The left half of a walking toy's gearbox. The gears are stacked in it before the right half closes it. 100,000 a year.

X rearward from the shaft plane, Y up from the floor, Z left from the seam.
- Gear pins 2 × 14, centred on the seam at Y 122.5 and 110, must stand up alone during assembly. Their gears end at Z 0.4 and 4.7.
- Crank at Y 96: journal 5.45, gear hub ending at Z 5.2, crank disc from Z 7.2.
- Motor axis Y 132.5: can 20.4 across, 15.4 over flats (top and bottom), Z 0.9 to 26; tags at the far end.
- Two 3 mm guide rods along X at Z 11.5, Y 85.7 and 108. A slide sweeps 13 each way between their supports; the torso bears at X ±17.1. A pulled leg loads a support with up to 195 N along Z.
- Right half: 5.25 recesses, 1.5 deep, at (±12.5, 123) and (±11, 87.4); screws 2.3 × 8. A seat in it centres the motor by the 6.15 boss at its shaft end.
- A pair of wires passes down the front and must be held.

The motor, pins and gears stack from the seam side, so this half is a tray, moulded in ABS with 1.4 mm walls, 1.2 round the motor. The crank goes in from the outer side before the gears, as its disc can't pass the bore.

The pins must stand alone, so their seats are 1.97 mm for a 2 mm press fit, with floors at Z 7. Bosses round them end at Z 0.55 and 4.85, which leaves each gear 0.15 of play at this end. The second pin has only 1.75 mm of seat beyond the 0.4 lead-in, so the right half must carry its free end. The crank's bore is 5.7 for the 5.45 journal and 1.25 long beyond its 0.4 lead-in.

A pocket holds the motor by its flats, and its end is open for the tags. The play is 0.1 a side at that end, but draft opens it to 0.36 at the shaft end, so there the right half must centre the motor. Four 5 mm posts align and screw the halves.

The rod lugs are 3 mm thick, from X 14 to 17, so the slide never touches them. Beside the 3.1 hole, less draft and lead-in, about 8.6 mm² is left: 195 / 8.6 = 23 MPa on average, more at the hole's edge, so this needs a pull test. Their holes run across the mould's opening and need slides. Half a clip on the front holds the wires.

CAD program (build123d, mm):

```python
"""Gearbox left. The gear pins are pressed into this half, down to the floor of their holes, and stand upright in it while the gears go on. The other half carries their free ends."""

import math
from itertools import accumulate
from build123d import *

DRAFT = 1.5
FIT = 0.1  # play a side between mouldings that locate each other
LEAD_IN = 0.4  # chamfer on posts, bores and sockets
FAR = 60  # beyond every shell


def both_sides(half):
    """A whole outline, or cloud of points, from its half at +X."""
    return [*half, *((-p[0], *p[1:]) for p in reversed(half) if p[0])]


def oblong(x0, x1, y0, y1, *radius):
    return [(x, y, *radius) for x, y in ((x0, y0), (x1, y0), (x1, y1), (x0, y1))]


PILOT_D = 1.85
POST_D = 5
REGISTER = 1.5
MODULE = 0.5
STAGES = ((8, 32), (10, 40), (14, 42))  # teeth of pinion and wheel, from the motor down
PINION_Z, WHEEL_Z = ((-5.3, -2.3), (-3, 0.4), (-0.1, 4.7)), ((-5, -3), (-2.1, -0.1), (0.8, 4.5))  # their faces; the wheels stand 0.9 apart
CRANK_Y = 96
SECOND_Y, FIRST_Y, MOTOR_Y = list(accumulate((MODULE * sum(s) / 2 for s in reversed(STAGES)), initial=CRANK_Y))[1:]
CASE_IN, CASE_OUT, CASE_WALL, GEAR_PIN_L, END_PLAY = 5.6, 7, 1.4, 14, 0.15
CASE_SCREWS = tuple((way * x, y, 0) for x, y in ((12.5, 123), (11, 87.4)) for way in (-1, 1))
MOTOR_D = 20.4
MOTOR_FLATS = 15.4
MOTOR_L = 25.1
MOTOR_Z = 0.9
ROD_Y = (CRANK_Y - 10.3, CRANK_Y + 12)
ROD_X = 11.5
ROD_D = 3
LUG_SPAN = 14
LUG_T = 3
ROD_LUG_R = 3.1
ROD_HOLE_D = ROD_D + 0.1
CASE_HALF, CASE_FOOT = LUG_SPAN + LUG_T, ROD_Y[0] - ROD_LUG_R
PIN_SEAT_D = 1.97
THRUST_D = 4.6
CASE = both_sides([(CASE_HALF, CASE_FOOT), (CASE_HALF, 127.4, 2), (11.9, 127.6, 0.4), (11.9, MOTOR_Y + 9.3, 6)])
CLIP_Y, CLIP = (96, 102), [(0.5, 1), (-1.4, 1), (-1.4, 0.35), (-2.4, 0.6), (-2.4, 2.2), (0.5, 2.2)]  # half of the clip for the switch's wires: X from the case's front, Z
JOURNAL_BORE_D, JOURNAL_BOSS_D = 5.7, 8.6  # the nylon journal still runs free when the shaft has spread it and it has swollen in damp air
CLUTCH_Z = (0.9, 3.4)
OUTPUT_HUB_Z = 5.2


def tan(degrees):
    return math.tan(math.radians(degrees))


def outline(points, z, grow=0.0):
    """A closed wire through corners (x, y) or (x, y, radius) at a height, or at z(y), moved outward by grow."""
    spots = [Vector(p[0], p[1]) for p in points]
    hand = math.copysign(1, sum(a.cross(b).Z for a, b in zip(spots, spots[1:] + spots[:1])))
    lift = lambda v: v + Vector(0, 0, z(v.Y) if callable(z) else z)
    corners = []
    for point, before, here, after in zip(points, spots[-1:] + spots, spots, spots[1:] + spots[:1]):
        a, b = (here - before).normalized(), (after - here).normalized()
        turn = math.atan2(a.cross(b).Z, a.dot(b))
        here += (a + b).cross(Vector(0, 0, hand)) * (grow / (1 + a.dot(b)))
        if len(point) == 2:
            corners.append([lift(here)])
            continue
        radius = max(point[2] + grow * hand * math.copysign(1, turn), 0.15)
        reach = radius * abs(math.tan(turn / 2))
        corners.append([lift(v) for v in (here - a * reach, here + (b - a).normalized() * radius * (1 / math.cos(turn / 2) - 1), here + b * reach)])
    edges = []
    for corner, following in zip(corners, corners[1:] + corners[:1]):
        edges += [Edge.make_three_point_arc(*corner)] if len(corner) == 3 else []
        edges.append(Edge.make_line(corner[-1], following[0]))
    return Wire(edges)


def prism(points, z0, z1, grow=0.0, draft=DRAFT, true_at=None):
    """An outline drawn from z0 to z1. It narrows on the way by the draft, and has its true size at z0 or at true_at."""
    if not draft:
        return Solid.extrude(Face(outline(points, z0, grow)), (0, 0, z1 - z0))
    start = grow + (0 if true_at is None else abs(true_at - z0) * tan(draft))
    return Solid.make_loft([outline(points, z0, start), outline(points, z1, start - abs(z1 - z0) * tan(draft))], ruled=True)


def block(x0, x1, y0, y1, z0, z1):
    return Solid.make_box(abs(x1 - x0), abs(y1 - y0), abs(z1 - z0), Plane((min(x0, x1), min(y0, y1), min(z0, z1))))


def peg(x, y, z0, z1, d, draft=0.6):
    """A round post or hole that is d across at z1 and widens toward z0."""
    at, length = Plane((x, y, z0), x_dir=(0.6, 0.8, 0), z_dir=(0, 0, z1 - z0)), abs(z1 - z0)
    return Solid.make_cone(d / 2 + length * tan(draft), d / 2, length, at) if draft else Solid.make_cylinder(d / 2, length, at)


def turned(profile, at=(0, 0, 0), along=(0, 0, 1)):
    """A solid of revolution from corners (radius, length) or (radius, length, corner radius). A coned end keeps a small flat."""
    way, points = Vector(along).normalized(), list(profile)
    if points[0][1] != points[1][1]:
        points.insert(1, (0.7, points[0][1]))
    if points[-1][1] != points[-2][1]:
        points.insert(-1, (0.7, points[-1][1]))
    across = way.cross(Vector(0.5, 0.6, 0.7)).normalized()
    return Solid.revolve(Plane(at, x_dir=across, z_dir=across.cross(way)) * Face(outline(points, 0)), 360, Axis(at, way))


def post(x, y, root, tip, d, draft=0.6):
    """A peg with a lead-in on its tip."""
    length = abs(tip - root)
    return turned([(0, 0), (d / 2 - LEAD_IN, 0), (d / 2, LEAD_IN), (d / 2 + length * tan(draft), length), (0, length)], (x, y, tip), (0, 0, root - tip))


def bore(x, y, mouth, floor, d, draft=0.0, lead=LEAD_IN):
    """A hole with a lead-in, that is d across at its mouth."""
    depth, r = abs(floor - mouth), d / 2
    return turned([(0, -0.2), (r + lead + 0.2, -0.2), (r, lead), (r - depth * tan(draft), depth), (0, depth)], (x, y, mouth), (0, 0, floor - mouth))


def half_space(side, z=0.0):
    return block(-200, 200, -200, 300, z, side * 2 * FAR)


def sideways(points, x0, x1, grow=0.0, draft=0.0):
    """An outline seen from the side, (Z, height), drawn along X."""
    return prism(points, -x0, -x1, grow, draft).rotate(Axis.Y, -90)


def hollow(room, side, *standing, parting=None):
    """What is taken from a skin to leave the half shell on that side: the other half and the room, less what stands in it."""
    return (parting or half_space(-side)).fuse(room).cut(*standing)


def posts(screws):
    return [post(x, y, FAR, z - REGISTER, POST_D) for x, y, z in screws]


def pilot(x, y, mouth, floor, d=PILOT_D):
    return bore(x, y, mouth, floor, d, 0.6, 0.3)


def rod_hole(y, z, way, start, face, d):
    """A hole along X from start out to a face, where it has a lead-in."""
    return turned([(0, start), (d / 2, start), (d / 2, face - LEAD_IN), (d / 2 + LEAD_IN + 0.2, face + 0.2), (0, face + 0.2)], (0, y, z), (way, 0, 0))


def case_tray(side):
    """What both gearbox halves share: the tray, the lugs for the rods, the bosses for the gear pins and half a wire clip."""
    with BuildPart() as tray:
        add(prism(CASE, 0, side * CASE_OUT, draft=0.6, true_at=CASE_OUT * side))
        for way, y in ((way, y) for way in (-1, 1) for y in ROD_Y):
            eye = sideways([(0, y - ROD_LUG_R - 0.1), (side * (ROD_X + 3.4), y - ROD_LUG_R - 0.1, 3), (side * (ROD_X + 3.4), y + ROD_LUG_R + 0.1, 3), (0, y + ROD_LUG_R + 0.1)], 0, way * 20)
            add(prism(oblong(way * LUG_SPAN, way * CASE_HALF, y - ROD_LUG_R, y + ROD_LUG_R), side * CASE_OUT, side * 16, draft=0.6) & eye)
            add(rod_hole(y, side * ROD_X, way, LUG_SPAN - 0.3, CASE_HALF, ROD_HOLE_D), mode=Mode.SUBTRACT)
        add([peg(0, y, side * CASE_IN, side * (GEAR_PIN_L / 2 + 1.1), THRUST_D) for y in (FIRST_Y, SECOND_Y)])
        add(Solid.extrude(Face(Wire.make_polygon([(x - CASE_HALF, CLIP_Y[0], side * z) for x, z in CLIP])), (0, CLIP_Y[1] - CLIP_Y[0], 0)))
    return tray.part


def case_room(side, slack=0.0):
    return prism(CASE, -side * 2, side * (CASE_IN + slack), slack - CASE_WALL, 1, 0)


def case_bosses(side):
    """Bosses that set the end play of the gears, and webs that tie the screws' bosses to the walls."""
    faces = (PINION_Z[1][1], PINION_Z[2][1], OUTPUT_HUB_Z) if side > 0 else (WHEEL_Z[0][0], WHEEL_Z[1][0], FIT - CLUTCH_Z[1])
    thrust = [(y, z + side * END_PLAY, d) for y, z, d in zip((FIRST_Y, SECOND_Y, CRANK_Y), faces, (THRUST_D, THRUST_D, JOURNAL_BOSS_D))]
    webs = [oblong(x - math.copysign(1.8, x), math.copysign(20, x), *((y - 1.8, y + 6) if y > CRANK_Y else (y - 6, y + 1.8))) if side < 0 or y > CRANK_Y else oblong(x - 1.8, x + 1.8, y - 6, y) for x, y, _ in CASE_SCREWS]
    return thrust, [*(peg(0, y, side * 9, z, d) for y, z, d in thrust), *(prism(web, side * 9, 0, draft=0.6, true_at=0) for web in webs)]


def case_bores(side, thrust, pin_d, end_play=0.0):
    *pins, (y, z, _) = thrust
    return [*(bore(0, y, z, side * (GEAR_PIN_L / 2 + end_play), pin_d) for y, z, _ in pins), bore(0, y, side * CASE_OUT, z - side * 0.5, JOURNAL_BORE_D)]


def motor_section(grow, z0, z1, draft):
    r, flat = MOTOR_D / 2 + grow, MOTOR_FLATS / 2 + grow
    return peg(0, MOTOR_Y, z0, z1, 2 * r, draft) & prism(oblong(-20, 20, MOTOR_Y - flat, MOTOR_Y + flat), z0, z1, draft=draft, true_at=z1)


end, (thrust, standing) = MOTOR_Z + MOTOR_L + FIT, case_bosses(1)
with BuildPart() as case:
    add(case_tray(1))
    add(motor_section(1.3, CASE_IN, end + 1.3, 0.6))
    add(hollow(case_room(1), 1, *posts(CASE_SCREWS), *standing), mode=Mode.SUBTRACT)
    add([post(x, y, 0.5, z - REGISTER, POST_D - 0.02) for x, y, z in CASE_SCREWS])
    add([motor_section(FIT, -0.5, end, 0.6), prism(oblong(-9, 9, MOTOR_Y - 3.6, MOTOR_Y + 3.6, 2), end - 1, end + 2, draft=0)], mode=Mode.SUBTRACT)
    add([*(pilot(x, y, z - REGISTER, CASE_OUT + 0.5) for x, y, z in CASE_SCREWS), *case_bores(1, thrust, PIN_SEAT_D)], mode=Mode.SUBTRACT)

result = case.part
```
